This body holds paint at 207 bar, pulsing 28 times a second (and up to 255 bar before the relief valve opens), and joins a piston pump's valves; 30,000 a year. In mm from where its axes meet, it takes: above, a 10 piston down to 6, an 18 × 6 packing on 20, and its M20×1 screw, shoulder 70, with leakage leaving at 32.5; behind, an M20×1 inlet fitting, shoulder 53, 18 spigot to 28, then a 16 ball cage to 9; in front, an M18×1 outlet fitting, shoulder 42.5 and clear of the body, 16 spigot, seat on 12.5; right, an M16×1 relief valve, face 40, 14 spigot, seat on 16.5, a 4 mm key at radius 18, 35° above forward; left, an M12×1 pressure sensor, head from 21.5, seat on 10.5. Both need outlet pressure. An M8×1 return barb sits 25 right, face 24 behind. Four M6 screws at ±27, 50 and 63 up, hold it against a face 7 behind; it enters a 44 gap at 34 and a 41 gap at 37.

Pulsing pressure needs sound metal, which a die casting can't promise, so this is a 6061-T6 forging with machined ports. The front and rear bosses and the wings have 3 degrees of draft, and all ports run in three square directions.

The thinnest outer wall under pressure is at the outlet's O-ring: a 16 mm bore in a boss 26 mm across, with about 45 MPa of hoop stress, or 56 MPa at 255 bar. Crossing bores add to that, so it needs a proof test above 255 bar. That can't show fatigue, at 100,000 pulses an hour, so it needs a pulsing test over the pump's life too.

The chamber is 10.5 mm in bore, close round the piston, to keep dead room small. Two 3 mm holes link the outlet to the galleries of relief valve and sensor. Each sealed spigot bore has a 30 degree lead-in, so that its O-ring isn't shaved. A 3 mm weep hole runs to the back at 32.5 mm. Two wings carry the tapped M6 holes, with their mating faces milled flat.

The model, in FreeCAD:

```python
"""Pump body. Its origin is where the ports' axes meet; x runs right, y back and z up.

PUMP is that point's place in the whole sprayer, and PUMP_SCREWS has its heights from the sprayer's origin.
"""

import FreeCAD as App
import Part
from FreeCAD import Vector
from math import cos, radians, sin, tan

PUMP_SCREWS = [(s * 27, z) for s in (-1, 1) for z in (160, 173)]
PUMP = (0, -20, 110)
BLOCK_D, COLLAR_D, COLLAR_Z, FORGE_DRAFT = 38, 41, 26, 3
TOP, FRONT, REAR, LEFT, RIGHT, DRAIN = 70, 42, 53, 21, 40, 24
OUTLET_BOSS, INLET_BOSS, DRAIN_BOSS, DRAIN_X = 24.5, 29, 14, 25
WING_X, WING_LOW, WING_TOP, WING_T, WING_PAD, WING_STEP = 35, 42, 69.5, 16, 7, 20
KEY_ANGLE, KEY_R, KEY_SLOT, KEY_L = 145, 18, 4, 8
PACKING_D = 18
PACKING_Z = 20
CHAMBER_D = 10.5
CHAMBER_Z = 5
WEEP_D, WEEP_Z = 3, 32.5  # paint that passes the packing runs out at the back
PASSAGE_D, GALLERY_D, GALLERY_X, RISER_D, DRAIN_D = 6, 4, 6.4, 3, 3.5
INLET_NOSE, OUTLET_NOSE, RELIEF_NOSE, CONTROL_NOSE = 28, 13.5, 16.5, 10.5
INLET_BORE, OUTLET_BORE, RELIEF_BORE, DRAIN_BORE = 18, 16, 14, 9
LEAD_IN = 30
DRAIN_MOUTH = DRAIN_BORE + 0.8  # it leads in the barb's O-ring
SEAT_THREAD, INLET_THREAD, OUTLET_THREAD, RELIEF_THREAD = (20, 1), (20, 1), (18, 1), (16, 1)  # fine, so that the seals pass clear of the crests
CONTROL_THREAD = (12, 1)
DRAIN_THREAD = (8, 1)
INLET_CAGE = (16, 19, 3.5)
OUTLET_SEAT = (12, 4, 5.2, 5)
CAGE_RING = (9.5, 11.5)


def facing(direction, origin=Vector(0, 0, 0)):
    """The placement that turns the z axis to direction, with its origin at origin."""
    return App.Placement(origin, App.Rotation(Vector(0, 0, 1), direction))


def at_y(y, spot=(0, 0)):
    """The upright plane at depth y, seen from the front, with its origin at spot (x, z)."""
    return facing(Vector(0, -1, 0), Vector(spot[0], y, spot[1]))


def slope(angle):
    return tan(radians(angle))


UP = App.Placement()
AHEAD = at_y(0)
BEHIND = facing(Vector(0, 1, 0))
RIGHTWARD = facing(Vector(1, 0, 0))
LEFTWARD = facing(Vector(-1, 0, 0))
DRAINWARD = facing(Vector(0, 1, 0), Vector(DRAIN_X, 0, 0))


def turn(*outline, at=UP):
    """Revolves an outline of (diameter, z) corners, closed along the axis."""
    corners = [(0, outline[0][1]), *outline, (0, outline[-1][1]), (0, outline[0][1])]
    profile = Part.Face(Part.makePolygon([Vector(d / 2, 0, z) for d, z in corners]))
    solid = profile.revolve(Vector(0, 0, 0), Vector(0, 0, 1), 360)
    solid.Placement = at
    return solid


def bore(start, *steps, at=UP):
    """A stepped hole from z = start; each step is (diameter, z of its end)."""
    starts = [start, *(z for _, z in steps)]
    return turn(*[p for (d, end), z in zip(steps, starts) for p in ((d, z), (d, end))], at=at)


def lead_in(mouth, d, z, at=UP):
    """The cone that leads a seal from a wider bore, whose floor is at z, into the bore d."""
    return turn((mouth, z), (d, z - (mouth - d) / 2 / slope(LEAD_IN)), at=at)


def wing_outline(y, r):
    """The wings' outline at depth y; its corners keep their centres and have radius r."""
    x, low, top = WING_X - 4, WING_LOW + 4, WING_TOP - 4
    corners = [
        [Vector(cx + r * cos(radians(a)), y, cz + r * sin(radians(a))) for a in (start, start + 45, start + 90)]
        for cx, cz, start in ((x, top, 0), (-x, top, 90), (-x, low, 180), (x, low, 270))
    ]
    edges = []
    for corner, following in zip(corners, corners[1:] + corners[:1]):
        edges.append(Part.Arc(*corner).toShape())
        edges.append(Part.LineSegment(corner[2], following[0]).toShape())
    return Part.Wire(edges)


def pump_forging(stock=0):
    """The pump body without its ports; stock lengthens each arm."""
    part = turn((BLOCK_D, -LEFT - stock), (BLOCK_D, RIGHT + stock), at=RIGHTWARD)
    part = part.fuse(
        turn(
            (BLOCK_D - 0.4, 0),
            (BLOCK_D - 0.4, COLLAR_Z - 4),
            (COLLAR_D, COLLAR_Z - 2),
            (COLLAR_D, COLLAR_Z + 2),
            (BLOCK_D, COLLAR_Z + 4),
            (BLOCK_D, TOP + stock),
        )
    )
    for port, d, face in ((AHEAD, OUTLET_BOSS, FRONT), (BEHIND, INLET_BOSS, REAR), (DRAINWARD, DRAIN_BOSS, DRAIN)):
        part = part.fuse(
            turn((d + 2 * slope(FORGE_DRAFT) * face, 0), (d - 2 * slope(FORGE_DRAFT) * stock, face + stock), at=port)
        )
    end_r = 4 - slope(FORGE_DRAFT) * WING_T / 2
    outlines = [wing_outline(y, r) for y, r in ((-WING_T / 2, end_r), (0, 4), (WING_T / 2, end_r))]
    wings = Part.makeLoft(outlines, True, True)
    return part.fuse(wings)


def tapped(thread, face, engaged):
    """The steps of a port's thread, and of the drilled run-out beyond it."""
    d, pitch = thread
    return (d, face - engaged - 1.5 * pitch), (d - pitch, face - engaged - 3 * pitch - 0.2)


CAGE_FLOOR, OUTLET_FLOOR = INLET_NOSE - INLET_CAGE[1], OUTLET_NOSE - 1
PORTS = {  # axis, face, then each step's diameter and floor
    "cylinder": (UP, TOP, tapped(SEAT_THREAD, TOP, 10)[0], (SEAT_THREAD[0] - SEAT_THREAD[1], WEEP_Z - 2.5), (PACKING_D, PACKING_Z), (CHAMBER_D, CHAMBER_Z), (PASSAGE_D, 0)),
    "inlet": (BEHIND, REAR, *tapped(INLET_THREAD, REAR, 10.5), (INLET_BORE, INLET_NOSE - 0.3), (INLET_CAGE[0], CAGE_FLOOR), (CAGE_RING[0], CAGE_FLOOR - 1.5), (PASSAGE_D, -1)),
    "outlet": (AHEAD, FRONT, *tapped(OUTLET_THREAD, FRONT, 9.5), (OUTLET_BORE, OUTLET_FLOOR), (OUTLET_SEAT[1], 0)),
    "relief": (RIGHTWARD, RIGHT, *tapped(RELIEF_THREAD, RIGHT, 8), (RELIEF_BORE, RELIEF_NOSE), (GALLERY_D, GALLERY_X - RISER_D / 2)),
    "control": (LEFTWARD, LEFT, tapped(CONTROL_THREAD, LEFT, 7)[0], (11, CONTROL_NOSE), (GALLERY_D, GALLERY_X - RISER_D / 2)),
    "drain": (DRAINWARD, DRAIN, (DRAIN_BORE, DRAIN - 2), *tapped(DRAIN_THREAD, DRAIN, 7.5)),
}
SEALED = ("cylinder", "inlet", "outlet", "relief")
RISERS = [(-GALLERY_X, 0), (GALLERY_X, 0)]
DRAIN_HOLE = (DRAIN_X - 1.5, 0)

part = pump_forging()
for port, face, *steps in PORTS.values():
    part = part.cut(bore(face, *steps, at=port))
for port, _, _, (mouth, z), (d, _), *_ in map(PORTS.get, SEALED):
    part = part.cut(lead_in(mouth, d, z, port))
part = part.cut(lead_in(DRAIN_MOUTH, DRAIN_BORE, DRAIN, DRAINWARD))
part = part.cut(bore(0, (WEEP_D, -BLOCK_D), at=at_y(0, (0, WEEP_Z))))
for spot in RISERS:  # they join the outlet to the pressure sensor and to the relief valve
    part = part.cut(bore(OUTLET_NOSE, (RISER_D, 1), at=at_y(0, spot)))
part = part.cut(bore(-DRAIN, (DRAIN_D, -6), at=at_y(0, DRAIN_HOLE)))
for side in (-1, 1):
    pad = Part.makeBox(20, 4, 40, Vector(side * (WING_STEP + 10) - 10, WING_PAD, TOP - 35))
    part = part.cut(pad)
for x, z in PUMP_SCREWS:
    part = part.cut(bore(-WING_T, (6, WING_T), at=at_y(0, (x, z - PUMP[2]))))
key = Part.makeCylinder(KEY_SLOT / 2, KEY_L, Vector(RIGHT - KEY_L, KEY_R, 0), Vector(1, 0, 0))
key = key.fuse(Part.makeBox(KEY_L, 4, KEY_SLOT, Vector(RIGHT - KEY_L, KEY_R, -KEY_SLOT / 2)))
key.rotate(Vector(0, 0, 0), Vector(1, 0, 0), KEY_ANGLE)
part = part.cut(key)

result = part.removeSplitter()
Part.show(result)
```
